- Top of a robot gripper that hangs on three levelling points under a wrist plate. A spring between the two presses on this part with 56 N.
- Datum: wrist axis, x forward; z = 0 is the underside of the gripper's 4 mm metal plate.
- The shell below ends at z 13: tail radius 27, sides widening at 15°, 60 each side from x 41 to 86, nose bowed to x 90.
- Four 2.9 screws come up through the metal plate at (0, ±19) and (80.5, ±42), reaching z 11.
- The camera inside reaches z 13.
- The wrist plate's underside is at z 25, and the gripper tilts about a degree against it.
- Spring: 10 outside, lower end at z 18.5, at (19, 0).
- M4 studs pass at (45, ±33), an M4 screw at (−19, 0) with a nut 7 across flats from z 23 to 25.
- Wires come down on the axis through a bush with an 11 mm flange.
- Yearly need: 150. Ethanol wipes.

The spring decides the structure. Its 56 N would bend a thin roof, so its 10.8 mm pocket sits in a solid hump, and two 7 mm posts at (19, ±23) carry the load down to the metal plate.

The hump rises to z = 23.5 and leaves 1.5 mm under the wrist plate for tilting. At the tail a 9 mm wide slot, open to the rear, gives the nut room. A 15 mm hole passes the wires and clears the bush's flange.

Elsewhere the lid is low: its top is at z = 18, over a roof 1.8 mm thick. Four more posts stand on the metal plate and take the self-tapping screws in 2.3 mm holes, so none of these screws shows from above. Small conical bosses surround the studs' 5 mm holes.

It is cast in polyurethane from a soft tool and painted, which suits this quantity.

The model, in FreeCAD:

```python
"""Grip lid."""

import math
import FreeCAD as App
import Part
from FreeCAD import Vector

WALL = 2
COLLAR_D = 54
GRIP_HALF = 60
GRIP_SEAM = 13
GRIP_TOP = 18
CHASSIS_T = 4
PLATE_Z = 25
KNOBS = [(45, -33), (45, 33)]
TAIL = [(-19, 0)]
SPRING_AT = [(19, 0)]
SPRING_D = 10
SPRING_Z = 18.5
GRIP_POSTS = [(0, -19), (0, 19), (80.5, -42), (80.5, 42)]


def polar(centre, r, *angles):
    return [centre + Vector(r * math.cos(math.radians(a)), r * math.sin(math.radians(a)), 0) for a in angles]


def posts(points, d, start, end):
    return [Part.makeCylinder(d / 2, end - start, Vector(x, y, start)) for x, y in points]


def slots(points, d, play, z0, z1):
    slot = Part.Face(link(d / 2, d / 2, play, z0)).extrude(Vector(0, 0, z1 - z0))
    return [slot.translated(Vector(x - play / 2, y, 0)) for x, y in points]


def link(r1, r2, length, z):
    """The outline round a circle at the origin and one further along x."""
    turn = math.degrees(math.acos((r1 - r2) / length))
    near = polar(Vector(0, 0, z), r1, turn, 180, -turn)
    far = polar(Vector(length, 0, z), r2, -turn, 0, turn)
    return Part.Wire([
        Part.Arc(*near).toShape(),
        Part.makeLine(near[2], far[0]),
        Part.Arc(*far).toShape(),
        Part.makeLine(far[2], near[0]),
    ])


def grip_outline(inset):
    # the neck's inner corners, radius 16, between the 15 degree flanks and x = 41
    neck_x = 41 - 16
    neck_y = (COLLAR_D / 2 + 16 - neck_x * math.cos(math.radians(105))) / math.sin(math.radians(105))
    # the front arc through (86, -GRIP_HALF), (90, 0) and (86, GRIP_HALF)
    front_r = (GRIP_HALF ** 2 + 4 ** 2) / (2 * 4)
    front_x = 90 - front_r
    # the outer corners, radius 4
    corner_y = GRIP_HALF - 4
    corner_x = front_x + math.sqrt((front_r - 4) ** 2 - corner_y ** 2)
    turn = math.degrees(math.atan2(corner_y, corner_x - front_x))

    # centre x, centre y, radius, start angle, end angle
    rounds = [
        (0, 0, COLLAR_D / 2 - inset, 105, 255),
        (neck_x, -neck_y, 16 + inset, 75, 0),
        (41 + 4, -corner_y, 4 - inset, 180, 270),
        (corner_x, -corner_y, 4 - inset, -90, -turn),
        (front_x, 0, front_r - inset, -turn, turn),
        (corner_x, corner_y, 4 - inset, turn, 90),
        (41 + 4, corner_y, 4 - inset, 90, 180),
        (neck_x, neck_y, 16 + inset, 360, 285),
    ]
    arcs = [polar(Vector(x, y, GRIP_SEAM), r, a, (a + b) / 2, b) for x, y, r, a, b in rounds]
    edges = []
    for arc, following in zip(arcs, arcs[1:] + arcs[:1]):
        edges.append(Part.Arc(*arc).toShape())
        if not arc[2].isEqual(following[0], 1e-6):
            edges.append(Part.makeLine(arc[2], following[0]))
    return Part.Face(Part.Wire(edges))


lid = grip_outline(0).extrude(Vector(0, 0, GRIP_TOP - GRIP_SEAM))
lid = lid.makeFillet(1.5, [e for e in lid.Edges if e.CenterOfMass.z > GRIP_TOP - 0.01])
hump = Part.makeLoft([link(25.4, 27, 30, GRIP_TOP), link(24.5, 14, 24, PLATE_Z - 1.5)], True)  # the hump under the wrist
lid = lid.fuse(hump).removeSplitter()
lid = lid.cut(grip_outline(WALL + 1).extrude(Vector(0, 0, 3.2)))
lid = lid.multiFuse(posts(GRIP_POSTS + [(19, -23), (19, 23)], 7, CHASSIS_T, GRIP_TOP - 1)).removeSplitter()
lid = lid.cut(posts(GRIP_POSTS, 2.3, CHASSIS_T, GRIP_SEAM))
# a boss round each stud
lid = lid.multiFuse([Part.makeCone(6, 3.5, 2, Vector(x, y, GRIP_TOP)) for x, y in KNOBS]).removeSplitter()
lid = lid.cut(posts(KNOBS + TAIL, 5, 0, PLATE_Z))
lid = lid.cut(posts([(1, 0)], 15, 0, PLATE_Z))
lid = lid.cut(slots([(x - 5, y) for x, y in TAIL], 9, 10, 21, PLATE_Z))  # room for the tail screw's nut
lid = lid.cut(posts(SPRING_AT, SPRING_D + 0.8, SPRING_Z, PLATE_Z))

result = lid.removeSplitter()
Part.show(result)
```
